- Fixes the ankle's roll drive to the sole of a walking robot.
- Datum: the drive's axis, which runs along x; z up; mm. The drive's case spans x ±17.5, y 10 to -30 and z ±10.
- Both end faces of the case take 2 mm thread-forming screws at (y, z) = (-15.5, 0), (-23, 6) and (-23, -6).
- At each end a 19 mm disc turns about the axis, from 19 outward at one end and from 18.5 at the other, and a swinging bracket passes at x ±21.5.
- The sole's upper face is at z -13.4. Four M2 screws come up through it at x ±10, y 2 and -24, and reach 3 mm above it.
- Loads on one foot: 17 N of weight, 1.27 N m about x, and 0.93 N m fore and aft.
- Left and right feet both need one: 4,000 a year. Indoors.

Only 3.4 mm separates case and sole, and both the bracket and the screws' threads must fit there. A 1.5 mm sheet with clinched nuts, 1.5 mm high, leaves 0.4 mm under the drive. So it is a U in aluminium 5052-H32, with four 4.2 mm holes for the nuts. For 4,000 a year I have it laser-cut, bent and drilled in a jig.

The cheeks lie against both end faces and take three screws each. They start at y -11.5, 2 mm outside the discs' rims, since their outer faces, at x ±19, reach as far out as the discs' undersides.

The torque about x is the hardest on the base: 1.27 N m over the 26 mm between the screw rows pulls with 49 N on the inner row, 13.5 mm beyond the cheeks. That gives 660 N mm on a 32 mm wide strip, or 55 MPa, far below yield.

The U is symmetrical in x, so half a turn makes it fit the other foot.

The model, in build123d:

```python
"""Foot bracket. Holds the ankle roll servo on the sole; in the left foot's frame."""

import math
from build123d import *

TAIL = 30
SERVO_W = 20
FACE = 17.5
MOUNTS = [(15.5, 0), (23, 6), (23, -6)]  # pilot holes in both faces
SHEET, BEND_R = 1.5, 1.5
BEND = BEND_R + SHEET
M2_HOLE = 2.2
CLINCH_HOLE = 4.2
SOLE_BOLTS = [(x, y) for x in (10, -10) for y in (2, -24)]
CLINCH_NUT = (6.3, 1.5, 1.4)  # diameter and height of the body, length of the shank
SOLE_TOP = -SERVO_W / 2 - 0.4 - CLINCH_NUT[1] - SHEET


def front(x):
    """Sketch plane at x with (y, z) on it; its normal points to +x."""
    return Plane((x, 0, 0), x_dir=(0, 1, 0), z_dir=(1, 0, 0))


def level(z):
    return Plane.XY.offset(z)


def outline(points, plane=Plane.XY):
    """A face through corners (u, v) or (u, v, radius), with the plane's normal."""
    if sum(a[0] * b[1] - a[1] * b[0] for a, b in zip(points, [*points[1:], points[0]])) < 0:
        points = points[::-1]
    spots, corners, edges = [Vector(p[0], p[1]) for p in points], [], []
    for k, (p, v) in enumerate(zip(points, spots)):
        a, b = (spots[k - 1] - v).normalized(), (spots[(k + 1) % len(spots)] - v).normalized()
        r, half = p[2] if len(p) > 2 else 0, math.acos(a.dot(b)) / 2
        corners.append((v + a * (r / math.tan(half)), v + (a + b).normalized() * (r / math.sin(half) - r), v + b * (r / math.tan(half))) if r else (v, None, v))
    for (a, middle, b), after in zip(corners, [*corners[1:], corners[0]]):
        if middle is not None:
            edges.append(Edge.make_three_point_arc(a, middle, b))
        if (after[0] - b).length > 1e-6:
            edges.append(Edge.make_line(b, after[0]))
    return plane.from_local_coords(Face(Wire(edges)))


def both(half, axis=0):
    """Half an outline and its mirror image in that coordinate."""
    return [*half, *(tuple(-c if i == axis else c for i, c in enumerate(p)) for p in half[::-1])]


def posts(spots, plane, d, depth, draft=0):
    """Round bosses or holes that start on the plane with diameter d; with draft they narrow on their way."""
    far = d - 2 * abs(depth) * math.tan(math.radians(draft))
    seats = [Plane(plane.from_local_coords(p[:2]), x_dir=plane.x_dir, z_dir=plane.z_dir * math.copysign(1, depth)) for p in spots]
    return [Solid.make_cone(d / 2, far / 2, abs(depth), seat) if draft else Solid.make_cylinder(d / 2, abs(depth), seat) for seat in seats]


def bend(axis, length, first, second):
    """A right-angle bend in sheet about an axis (point, direction), between two directions that point away from it."""
    at, along, first, second = Vector(axis[0]), Vector(axis[1]), Vector(first), Vector(second)
    arcs = [Edge.make_three_point_arc(at + first * r, at + (first + second).normalized() * r, at + second * r) for r in (BEND_R, BEND)]
    ends = [Edge.make_line(at + way * BEND_R, at + way * BEND) for way in (first, second)]
    return Solid.extrude(Face(Wire([arcs[0], ends[1], arcs[1], ends[0]])), along * length)


CUT = Mode.SUBTRACT


def on_servo(spots, at, tail):
    """Where a servo's holes fall on a plate, for its axis at that point and its tail toward that angle."""
    c, s = math.cos(math.radians(tail)), math.sin(math.radians(tail))
    return [(at[0] + x * c - y * s, at[1] + x * s + y * c) for x, y in spots]


half, root, near, far = FACE + SHEET, SOLE_TOP + BEND, -11.5, -TAIL
with BuildPart() as part:
    extrude(outline([(near, root), (near, 2.5, 2), (-19.5, 9.6, 2), (far, 9.6, 2), (far, root)], front(FACE)), SHEET)
    add(posts(on_servo(MOUNTS, (0, 0), 180), front(FACE), M2_HOLE, SHEET), mode=CUT)
    add(bend(((half - BEND, far, root), (0, 1, 0)), near - far, (1, 0, 0), (0, 0, -1)))
    mirror(about=Plane.YZ)
    extrude(outline(both([(half - BEND, far), (half - BEND, SOLE_BOLTS[0][1] + 5, 3)]), level(SOLE_TOP)), SHEET)
    add(posts(SOLE_BOLTS, level(SOLE_TOP), CLINCH_HOLE, SHEET), mode=CUT)

result = part.part
```
